- Drives the turning axis of a wafer-handling arm from a stepper motor, at 4:1.
- Motor: plain 5 mm shaft pointing down, 28 mm long from the mounting face. A plate and screw heads take up the first 8 mm.
- Mating gear: module 1.5, 80 teeth, 20° pressure angle, hard-anodised aluminium. Its teeth lie 11 to 20 mm below the motor's face. The axes are 75 mm apart; the motor is pushed into mesh before it is fixed.
- Torque 0.4 Nm, speed up to 60 rpm, both directions.
- The wafer is carried up to 380 mm from the arm's axis. Play in this mesh may move it by at most 0.15 mm each way.
- It must come off the shaft with the motor in place.
- Clean room air below the vacuum lock. 120 a year.

At 4:1 against 80 teeth the pinion has 20, with a 30 mm pitch circle, and the centres come to 1.5 x (20 + 80) / 2 = 75 mm.

Play decides the quality of the teeth. They are thinned by only 0.0225 mm. If the large gear is cut alike, the mesh has 0.045 mm of play, and at the wafer that is 0.045 x 380 / 60 = 0.29 mm in all, or 0.14 mm each way.

The blank is turned from 303 stainless and the teeth are hobbed. Steel suits the pinion because each of its teeth meets the mate four times as often as a tooth of the large gear.

The teeth are 10 mm wide, so they cover the mate's 9 mm with 1 mm to spare above. A hub 17 mm across and 8 mm long lies below them, flush with the shaft's end, where a key reaches its M3 set screw. The tooth force is small: 0.4 Nm / 15 mm = 27 N.

CAD program (CadQuery, mm):

```python
"""Turn pinion. z = 0 is the lower face of the teeth, 20 mm below the motor's face; z points up, toward the motor."""

from math import acos, cos, pi, radians, sin, tan
import cadquery as cq

TURN_MODULE, TURN_TEETH = 1.5, (80, 20)
ARM_BACKLASH = 0.015  # modules on each gear: this mesh then lets the wafer stray 0.14 mm each way, 380 mm from the arm's axis


def gear_outline(module, teeth, phase=0, backlash=0.08):
    """Involute teeth, 20 degrees, thinned by backlash modules; phase 0 has a tooth on +x, 0.5 a gap."""
    pitch = module * teeth / 2
    base, root, tip = pitch * cos(radians(20)), pitch - 1.25 * module, pitch + module
    foot = max(base, root)

    def involute(r):
        return tan(acos(base / r)) - acos(base / r)

    def half(r):
        return (pi / 2 - backlash) / teeth + involute(pitch) - involute(max(r, base))

    def spot(r, k, side):
        angle = 2 * pi * (k + phase) / teeth + side * half(r)
        return r * cos(angle), r * sin(angle)

    outline = cq.Workplane("XY").moveTo(*spot(root, 0, -1))
    for k in range(teeth):
        if k > 0:
            outline = outline.lineTo(*spot(root, k, -1))
        if foot > root:
            outline = outline.lineTo(*spot(foot, k, -1))
        outline = (
            outline.threePointArc(spot(pitch, k, -1), spot(tip, k, -1))
            .lineTo(*spot(tip, k, 1))
            .threePointArc(spot(pitch, k, 1), spot(foot, k, 1))
        )
        if foot > root:
            outline = outline.lineTo(*spot(root, k, 1))
    return outline.close()


gear = gear_outline(TURN_MODULE, TURN_TEETH[1], 0.5, ARM_BACKLASH).extrude(10)
boss = cq.Workplane("XY").circle(17 / 2).extrude(-8)
cross_bore = cq.Workplane("YZ").center(0, -4).circle(3 / 2).extrude(9)

result = (
    gear.union(boss)
    .faces(">Z").workplane(origin=(0, 0, 0)).hole(5)
    .cut(cross_bore)
)
```
